- Makes the two legs of a walking toy swing against each other: as one goes forward, the other goes back by the same angle.
- Datum: a fixed pivot peg, 5.4 across and 3.2 long, pointing backward in the pelvis, with an 8 mm washer head on its end.
- Each leg's lever ends in a 6 mm ball, 9.5 to the side of the peg and 12 in front of the hip's axis. The legs swing 12° each way, so the balls rise and fall 2.5 mm.
- The foot is 94 below the hip, so play at a ball shows nearly eightfold at the foot.
- Load: up to 34 N from each ball, both in the same direction, when a child blocks the trunk.
- One to two steps a second, indoors, greased once.
- 100,000 a year.

A see-saw with an eye over each ball does this with one moving piece. Gears between the hips would add backlash and parts.

As it tilts, a ball's distance from the pivot grows from 9.5 to √(9.5² + 2.5²) = 9.8 mm. A round eye would jam, so each eye is a slot, 7 mm long and 6.12 mm high. The 0.12 mm of play leaves about 0.9 mm at the foot. The pivot hole has the same 0.12 mm, which counts twice at the far ball. So with one foot held, both eyes and the pivot together let the other foot move 4 × 0.12 × 94/12 = 3.8 mm, out of a swing of 39 mm.

The bar is 31 by 11 mm and 2.8 mm thick, which leaves 0.4 mm under the washer head. Its weakest places are the 2.44 mm strips over and under an eye: 34 N, 3.5 mm from the eye's inner end and shared by both, gives about 21 MPa. Nylon carries that and slides well under grease.

It is moulded flat, parted on one face. A 0.4 mm chamfer on one side of the eyes guides the balls in.

The part in CadQuery (millimetres):

```python
"""Rocker. A see-saw with an eye over each lever's ball: one leg goes forward as the other goes back.
Drawn lying on its front face, about the peg's axis: +Z points backward, so the chamfers are on the washer head's side."""

import cadquery as cq

SNUG, LEAD_IN = 0.12, 0.4  # play in the greased pivot hole and eyes; chamfer at the eyes' mouths
PIVOT_D, LINK_T = 5.4, 2.8  # moulded pivots under washer-head screws; links that turn on them


def other(points):
    return [(-p[0], *p[1:]) for p in points]


def pair(*points):
    return list(points) + other(points)


LEVER_X = (7.5, 11.5)
BALL_D = 6
ROCKER_W = 11
BALL_X = sum(LEVER_X) / 2

rocker = (
    cq.Workplane("XY")
    .slot2D(2 * BALL_X + ROCKER_W + 1, ROCKER_W)
    .pushPoints([(0, 0)])
    .circle((PIVOT_D + SNUG) / 2)
    .pushPoints(pair((BALL_X + 0.15, 0)))
    .slot2D(BALL_D + 1, BALL_D + SNUG)
    .extrude(LINK_T)
)
rocker = (
    rocker.faces(">Z")
    .wires()
    .filter(lambda w: len(w.Edges()) > 1 and w.BoundingBox().xlen < ROCKER_W)
    .edges()
    .chamfer(LEAD_IN)
)

result = rocker
```
